When an SFP+ module latches it must be pushed outwards with 11.5 to 22 N, and this part supplies that force for all six ports of a cage, 50,000 cages a year. Distances x run from the mouth and z from the roof's outer face: a rear cover stands at x 48.8, and a leaf 0.25 mm thick and 2.2 high, at z 2.35, lies between module and spring near the middle of each port and carries the module's end from x 46.2, where the force should begin, to 47.35 latched and 47.5 pushed home. The leaf is bent from the wall on the port's low-y side, and its knee beside that wall stands only about 0.5 mm off the cover when the port is empty, and swings to about 0.2 mm off it when a module is pushed home. Ports are 14 mm wide at 14.25 pitch and reach from z 0.25 to 9.2, connectors end at x 46.5, and the walls between the ports stop at the cover but have notches 0.22 deep at z 7.85 to 8.85.

Only 1.3 mm is left behind a module pushed home, too little for a coil. A bow of flat strip standing on the cover can press nearly flat in that depth, so I use one a port, in stainless spring steel 301, 0.22 mm thick.

The bow's crest stands at about x 46.8. It is 7 mm wide there and tapers towards both feet, as the bending moment does, which keeps the stress even. Bends have a 0.9 mm inside radius, about four times the thickness.

One foot slides on the cover as the bow flattens. The other hangs on a stem 0.4 mm wide, which can twist, from a spine 0.9 mm high that lies in the wall notches. The spine makes six springs one piece to stamp and to place.

I estimate 17 N latched and 21 N pushed home. The head of the stem is then at about the strip's elastic limit, so force and set both need testing.

CAD program (FreeCAD, mm):

```python
"""Kick-out spring. Comb of six bows; the rear cover holds its spine in the dividers' notches."""

import FreeCAD as App
import Part
from FreeCAD import Vector

PORTS = 6
PORT_W = 14
DEPTH = 48.8
T, R = 0.25, 0.25  # cage strip and its inside bend radius
PITCH = PORT_W + T
PORT_Y = [(i - (PORTS - 1) / 2) * PITCH for i in range(PORTS)]
WALL_Y = PORTS * PITCH / 2  # middle of a side wall
HALF = WALL_Y + T / 2
BOW_T, BOW_R, BOW_X, BOW_Y = 0.22, 0.9, 46.85, 6.5  # strip, bend radius, and the crest's corner
BOW_TOE_Y, BOW_FEET_Y, BOW_TOE_Z, BOW_TOE_W = 0.7, (1.1, 13.4), 3.7, 1.4  # the sliding toe passes beside the leaf's knee
BOW_TOP, BOW_W, BOW_FLAT, BOW_CORNER_R = 0.45, 7, 1.2, 0.4  # widest at the crest, for an even stress
STEM_Y, STEM_Z, STEM_W, STEM_R, SPINE_Z, SPINE_END = 13.6, 0.6, 0.4, 0.25, 7.9, 8.8  # each bow hangs on a stem, which twists as it flattens


def strip(t, path, height):
    """Bent strip along its middle line; a corner (u, v, r) has the inside radius r."""
    points = [Vector(p[0], p[1], 0) for p in path]
    ways = [(b - a).normalize() for a, b in zip(points, points[1:])]
    turns = list(zip([ways[0], *ways], [*ways, ways[-1]]))
    mitres = [Vector(0, 0, t / 2).cross(a + b) * (1 / (1 + a.dot(b))) for a, b in turns]
    left = [p + m for p, m in zip(points, mitres)]
    right = [p - m for p, m in zip(points, mitres)]
    outline = right + left[::-1]
    body = Part.Face(Part.makePolygon(outline + outline[:1])).extrude(Vector(0, 0, height))
    for i, (a, b) in enumerate(turns[1:-1], 1):
        inner, outer = (left, right) if a.cross(b).z > 0 else (right, left)
        for corner, radius in ((inner[i], path[i][2]), (outer[i], path[i][2] + t)):
            middle = Vector(corner.x, corner.y, height / 2)
            edge = min(body.Edges, key=lambda e: e.CenterOfMass.distanceToPoint(middle))
            body = body.makeFillet(radius, [edge])
    return body


back, stem_end, lower = DEPTH - BOW_T / 2, STEM_Y + STEM_W, BOW_TOP + BOW_W
profile = [
    Vector(0, y, z)
    for y, z in [
        (BOW_TOE_Y, BOW_TOE_Z), (BOW_Y - BOW_FLAT / 2, BOW_TOP), (stem_end, BOW_TOP), (stem_end, SPINE_END), (STEM_Y, SPINE_END), (STEM_Y, STEM_Z),
        (BOW_Y + BOW_FLAT / 2, lower), (BOW_Y - BOW_FLAT / 2, lower), (BOW_TOE_Y, BOW_TOE_Z + BOW_TOE_W),
    ]
]
front = Part.Face(Part.makePolygon(profile + profile[:1])).extrude(Vector(DEPTH, 0, 0))
front = front.makeFillet(
    BOW_CORNER_R,
    [e for e in front.Edges if e.BoundBox.XLength > 1 and e.CenterOfMass.z < SPINE_END - 0.01],
)
bow = strip(
    BOW_T,
    [(back, BOW_TOE_Y), (back, BOW_FEET_Y[0], BOW_R), (BOW_X, BOW_Y, BOW_R), (back, BOW_FEET_Y[1], BOW_R), (back, stem_end)],
    SPINE_Z,
).common(front)

spine_start, spine_stop = R - HALF, WALL_Y - PITCH + stem_end
spine = Part.makeBox(
    BOW_T, spine_stop - spine_start, SPINE_END - SPINE_Z, Vector(DEPTH - BOW_T, spine_start, SPINE_Z)
)
comb = spine.multiFuse([bow.translated(Vector(0, y - PITCH / 2, 0)) for y in PORT_Y]).removeSplitter()

# the corners between the stems and the spine; the spine's free end stays sharp
corners = [
    e
    for e in comb.Edges
    if e.BoundBox.YLength < 0.01
    and abs(e.CenterOfMass.z - SPINE_Z) < 0.01
    and e.CenterOfMass.y > spine_start + 0.01
]
comb = comb.makeFillet(STEM_R, corners)

result = comb
Part.show(result)
```
